The measuring head of a buoy's wind sensor must stand clear of its thick housing, on something slim enough to leave the wind alone. Design that upright.

Datum: the top of the housing's neck. The head's neck begins 249 mm above it. Both necks are 23 mm across outside and will be bored to suit, 25 mm deep. In each, one 3 mm pin, 6 mm long, enters radially, 12.5 mm from the mouth, until it is flush with the neck, and sets the heading; both pins are in line. Epoxy bonds the upright into both necks.

Six leads, 1.1 mm each, run down the inside on a 3.5 mm radius. They need a smooth way, with room for the pins' tips.

A breaking wave can push the head sideways with 150 N, 289 mm above the datum. It stands in salt spray for a day at a time. Three are built a year.

A round tube is the slimmest shape that carries leads and bends equally well in every direction. It is sawn from 6061-T6 aluminium tube, 18 mm outside with a 3 mm wall, and painted against salt, except for the 25 mm at each end, which stay bare for the epoxy.

The length is 249 + 2 × 25 = 299 mm, so it fills both seats. The 18 mm outside leaves the 23 mm necks a wall of about 2.4 mm. The 12 mm bore clears the leads, whose outer edges lie at 4.05 mm radius, by about 2 mm. The pins' tips reach in to 5.5 mm radius, and leave 1.45 mm.

The wave bends the tube most where it leaves the lower neck: 150 N × 289 mm = 43.4 N m. Over a section modulus of 460 mm³ that is 94 MPa, against a yield of about 240 MPa.

Two 3.1 mm holes, 12.5 mm from the ends, take the pins. They go through one wall only, and are drilled in one jig so that they stay in line.

Plain sawn ends and drilled holes would leave sharp edges in the bore, which could cut the leads as they are pulled through. So both ends have a 0.5 mm chamfer, inside and out; the outer one leads the tube into its neck. After drilling, fine abrasive cloth on a split rod, turned in the bore, takes off the holes' burrs and rounds their inner edges. The bore is then wiped clean of grit.

The part in CadQuery (millimetres):

```python
"""Stem. Its lower end lies on z = 0, 25 mm below the top of the housing's neck."""

import cadquery as cq

LEAD = 0.5  # chamfer of the tube's ends
BOND = 0.1
STEM_D, STEM_WALL, STEM_L, STEM_SEAT = 18, 3, 299, 25
STEM_BORE = STEM_D - 2 * STEM_WALL
KEY_D = 3

STEM_KEYS = [(0, z) for z in (STEM_SEAT / 2, STEM_L - STEM_SEAT / 2)]

stem = (
    cq.Workplane("XY")
    .circle(STEM_D / 2)
    .circle(STEM_BORE / 2)
    .extrude(STEM_L)
    .edges("%CIRCLE")
    .chamfer(LEAD)
)

# The holes' inner edges are rounded with abrasive cloth after drilling; they are drawn sharp
key_holes = (
    cq.Workplane("YZ")
    .pushPoints(STEM_KEYS)
    .circle((KEY_D + BOND) / 2)
    .extrude(STEM_D)
)

result = stem.cut(key_holes)
```
